A robot finger's root moves twice: it spreads 15 degrees each way and bends 0 to 90 degrees. One part carries both axes, at right angles. The closer they lie, the more natural the hand; 18 mm is the limit.

- Below, a bracket's fork, whose middle lies 3 mm behind the bending axis, toward the back of the hand; above, the finger's fork. Both are 11.6 mm wide inside. 3 mm pins run in flanged bushes (4.5 mm outside, flange 0.75 mm) that this part holds.
- On each pin: a pulley 13.8 mm across, cord radius 6.5 mm.
- Two spread tendons end here, in a plane 5.5 mm behind the bending axis.
- The bending tendon's conduit ends here, with a 2.16 mm ferrule, 2.5 mm off the middle plane.
- The next joint's conduit, 1.6 mm, must slide and tilt through; a 0.7 mm sensor lead passes too.
- One leg of the bending axis's return spring, of 0.75 mm wire, rests here, 1.2 mm off the middle plane on the ferrule's side and 2.8 mm behind the axis.
- The finger must stop just past straight. Its link has two lugs for this, whose outer edge lies 4.29 mm above the bending axis and 4.8 mm behind it.
- Tendon pull up to 386 N; 20 N at the fingertip, 90 mm from the bending axis.
- 40,000 a year.

The pulleys set the distance between the axes. Each rim reaches 6.9 mm from its axis, so a floor 7.2 mm from both, and 2.1 mm thick, gives 16.5 mm. Two pairs of cheeks stand on this floor, crossed.

The cheeks are thin and loaded in two directions, and the shape is too intricate to mill from solid at this number. So it is injection-moulded in stainless steel and parted at the floor. Milling brings both tongues to 9.9 mm; with two flanges that is 11.4, or 0.1 mm of play a side.

The floor does the rest. A window with half-round ends lets both spread tendons up, to be knotted together behind it. The bending tendon's ferrule sits in a 1.5 mm deep seat on the pulley's tangent. The sliding conduit passes a 2.6 mm eye, flared to 3.6 on both sides, and the lead an open notch. A small hole takes the spring's leg. Square corners on the upper cheeks, 4.2 mm above the axis, meet the link's lugs 1.1 degrees past straight.

The model, in build123d:

```python
"""Knuckle block. The origin lies on the spread axis, straight below the bending axis, which is called the knuckle axis here; +y is the back of the hand."""

import math
from build123d import *

DRAFT = 1.2
LEAD_IN = 0.3
X, Y, Z = Vector(1, 0, 0), Vector(0, 1, 0), Vector(0, 0, 1)
PIN_D = 3
BUSH = (PIN_D, 4.5, 2, 7.5, 0.75)  # bore, outside, width, flange, flange width, which is its wall; 47 MPa at the rated load, of 250 allowed
TONGUE = (3.6, 5.2)
TONGUE_R = 5.2
FORK_FACE, END_PLAY, FACED, FACING_D = 5.8, 0.1, 4.1, 6  # a fork's milled faces; the play at each flange; how far past the axis the cutter goes, and its diameter
TONGUE_FACE = FORK_FACE - END_PLAY - BUSH[4]
WEB, WEB_START, FLOOR = (3.4, 4.8), 7.2, 2.1
STOP = 4.2
LARGE_R = 6.5
CORD_X = -2.5
STRONG_X = -1.2
LEG_HOLE = 1.2
LEG_MOUTH = 1.55
CORD_HOLE = 1.1
CONDUIT_SEAT = 2.2
SEAT_DEPTH = 1.5
LEG_Y = WEB[0] - LEG_HOLE / 2
EYE_WAY = 1.8
KNUCKLE = 2 * WEB_START + FLOOR  # spread axis to knuckle axis
SPREAD_Y, ENTRY_Y, BLOCK_FRONT = 3, -LARGE_R, -9.3  # a tendon leaves its seat on the pulley's tangent
FAIRLEAD = (2.6, 3.6)
FAIRLEAD_AT = (0.9, -6.9)
NOTCH = (3.1, 4.1)


def lean(depth, angle=DRAFT):
    return depth * math.tan(math.radians(angle))


def box(u0, u1, v0, v1):
    return [(u0, v0), (u1, v0), (u1, v1), (u0, v1)]


def prism(points, axis, start, end, radius=0, taper=DRAFT):
    """An outline on the two other axes, drawn along the axis from start to end; it narrows by the taper. One point: a round of that radius."""
    k = "xyz".index(axis)
    along = (X, Y, Z)[k]
    plane = Plane(along * start, x_dir=(Y, Z, X)[k], z_dir=along * (end - start))
    flat = [tuple(plane.to_local_coords(Vector(*p[:k], start, *p[k:])))[:2] for p in points]
    with BuildPart() as solid:
        with BuildSketch(plane) as outline:
            if len(flat) == 1:
                with Locations(flat[0]):
                    Circle(radius)
            else:
                area = sum(p[0] * q[1] - p[1] * q[0] for p, q in zip(flat, flat[1:] + flat[:1]))
                Polygon(*flat[::1 if area > 0 else -1], align=None)
                if radius:
                    fillet(outline.vertices(), radius)
        extrude(amount=abs(end - start))
        if taper:
            draft(solid.faces().sort_by(Axis(plane.origin, plane.z_dir))[1:-1], plane, taper)
    return solid.part


def parted(points, axis, low, parting, high, radius=0):
    """The same, drafted both ways from the parting."""
    return prism(points, axis, parting, low, radius) + prism(points, axis, parting, high, radius)


def hole(at, along, d, depth, **more):
    return dict(at=[round(v, 3) for v in at], along=[round(v, 5) for v in along], d=d, depth=round(depth, 2), **more)


def reamed(at, along, size, depth):
    return hole(at, along, round(size - 0.2, 1), depth, ream=round(size, 2), countersink=round(size + 2 * LEAD_IN, 1))


def in_line(centre, along, size, half):
    """One bore through two cheeks whose outer faces lie half from the centre, with a lead-in on both."""
    last = reamed(Vector(centre) - along * half, along, size, 2 * half + 1 + size / 2)
    return [hole(Vector(centre) + along * half, -along, last["d"], 3 + size / 2, countersink=last["countersink"]), last]


def seated(seat, depth, beyond):
    """A conduit's seat and its cord's hole. seat: the plane of its floor, whose z is the cord's line, so that the cord touches no edge."""
    start = seat.origin - seat.z_dir * depth
    return [hole(start, seat.z_dir, CONDUIT_SEAT, depth), hole(start, seat.z_dir, CORD_HOLE, depth + beyond)]


def fairlead(at, along):
    """An eye through a block's floor, flared on both sides."""
    d, mouth = FAIRLEAD
    return [hole(Vector(at) + along * (FLOOR * k), along * (1 - 2 * k), d, FLOOR + 1, countersink=mouth) for k in (0, 1)]


def facing(centre, along, up, face, sweep=6, reach=FACED):
    """Both cheeks of a hinge are milled in one set-up, by a cutter that points down between or beside them.
    Gives the hinge's plane, the distance of the cutter's two passes from the middle, their half length, and their depth past the axis."""
    return Plane(centre, x_dir=along, z_dir=up), face + (FACING_D if face == TONGUE_FACE else -FACING_D) / 2, sweep, reach


def faced(facings):
    """What those cutters take away."""
    with BuildPart() as cuts:
        for plane, offset, sweep, reach in facings:
            with BuildSketch(plane.offset(-reach)):
                with Locations((-offset, 0), (offset, 0)):
                    SlotCenterToCenter(2 * sweep, FACING_D, rotation=90)
            extrude(amount=2 * reach + 2)
    return cuts.solids()


def drill(holes):
    """Cuts the holes into the piece that is being built."""
    bores = [(h, h.get("ream", h["d"]), h["depth"]) for h in holes]
    threads = [(h, h["tap"], h["tap_depth"]) for h in holes if "tap" in h]
    for group in filter(None, (bores, threads)):
        add([Solid.make_cylinder(d / 2, depth + 0.2, Plane(h["at"], z_dir=h["along"]).offset(-0.2)) for h, d, depth in group], mode=Mode.SUBTRACT)
    for h in filter(lambda h: "countersink" in h, holes):
        wide, narrow = h["countersink"] / 2 + 0.3, h["d"] / 2 - 0.1
        add(Solid.make_cone(wide, narrow, wide - narrow, Plane(h["at"], z_dir=h["along"]).offset(-0.3)), mode=Mode.SUBTRACT)


def bearing_seats(centre, along=X):
    return in_line(centre, along, BUSH[1], TONGUE_FACE)


def leg_holes(at, along, depth):
    """For a spring's leg; the point of a larger drill leaves a lead-in."""
    return [hole(at, along, LEG_MOUTH, 0.2), hole(at, along, LEG_HOLE, depth)]


def cheek_pair(axis, centre, faces, radius, root, z, stop=False):
    """Two cheeks that stand across the axis, from the parting at z = root to round ends about the height z."""
    way = 1 if z > root else -1
    grow = lean(abs(z - root))
    with BuildPart() as pair:
        for s in (1, -1):
            across = sorted((centre + s * (faces[0] - grow), centre + s * (faces[1] + grow)))
            add(prism(box(*across, -9, 9) if axis == "x" else box(-9, 9, *across), "z", root, z + way * 9))
        with BuildSketch(Plane.YZ if axis == "x" else Plane.XZ):
            with Locations((0, z)):
                Circle(radius)
            Polygon((-radius, z), (-radius - grow, root), (radius + grow, root), (radius, z), align=None)
            if stop:
                Polygon((0, z), (radius, z), (radius - lean(STOP), z + STOP), (0, z + STOP), align=None)
        extrude(amount=20, both=True, mode=Mode.INTERSECT)
    return pair.part


def eye_way(x, y):
    """A window in a block's floor, whose ends are half round: two tendons come up through it, and are knotted together behind it."""
    mid, reach = KNUCKLE / 2, EYE_WAY / 2 + FLOOR / 2
    with BuildPart() as window:
        with BuildSketch(Plane.XZ.offset(-y)):
            Polygon(*box(x - reach, x + reach, WEB_START - 0.1, WEB_START + FLOOR + 0.1), align=None)
            with Locations((x - reach, mid), (x + reach, mid)):
                Circle(FLOOR / 2, mode=Mode.SUBTRACT)
        extrude(amount=EYE_WAY / 2, both=True)
    return window.part


def mould_knuckle_block():
    """Two crossed tongues on a floor: the spread axis below, the knuckle axis above."""
    mid, side, back, front = KNUCKLE / 2, TONGUE_R + 0.3, SPREAD_Y + TONGUE[1] + 0.4, BLOCK_FRONT
    floor = [(-4.4, front), (NOTCH[0] - 1.6, front), (NOTCH[0], front + 1), (NOTCH[0], -side), (NOTCH[1], -side), (NOTCH[1], ENTRY_Y - 1), (4.9, ENTRY_Y - 1), (side, -side),
             (side, back), (-side, back), (-side, -side)]
    with BuildPart() as block:
        add(parted(floor, "z", WEB_START, mid, WEB_START + FLOOR))
        add(eye_way(0, SPREAD_Y - CORD_X), mode=Mode.SUBTRACT)
        add(cheek_pair("x", 0, TONGUE, TONGUE_R, mid, KNUCKLE, stop=True))
        add(cheek_pair("y", SPREAD_Y, TONGUE, TONGUE_R, mid, 0))
    return block.part


def block_facings(y):
    """Of two crossed tongues; the lower one's middle lies at y."""
    return [facing((0, 0, KNUCKLE), X, Z, TONGUE_FACE), facing((0, y, 0), Y, -Z, TONGUE_FACE)]


def knuckle_seat():
    return Plane((CORD_X, ENTRY_Y, WEB_START + SEAT_DEPTH), z_dir=Z)


def knuckle_holes():
    return [*bearing_seats((0, 0, KNUCKLE)), *bearing_seats((0, SPREAD_Y, 0), Y), *seated(knuckle_seat(), SEAT_DEPTH, 1.5), *fairlead((*FAIRLEAD_AT, WEB_START), Z),
            *leg_holes((STRONG_X, LEG_Y, WEB_START + FLOOR), -Z, 3)]


casting = mould_knuckle_block()
holes = knuckle_holes()
cuts = faced(block_facings(SPREAD_Y))

with BuildPart() as piece:
    add(casting)
    for cut in cuts:
        add(cut, mode=Mode.SUBTRACT)
    drill(holes)

result = piece.part
```
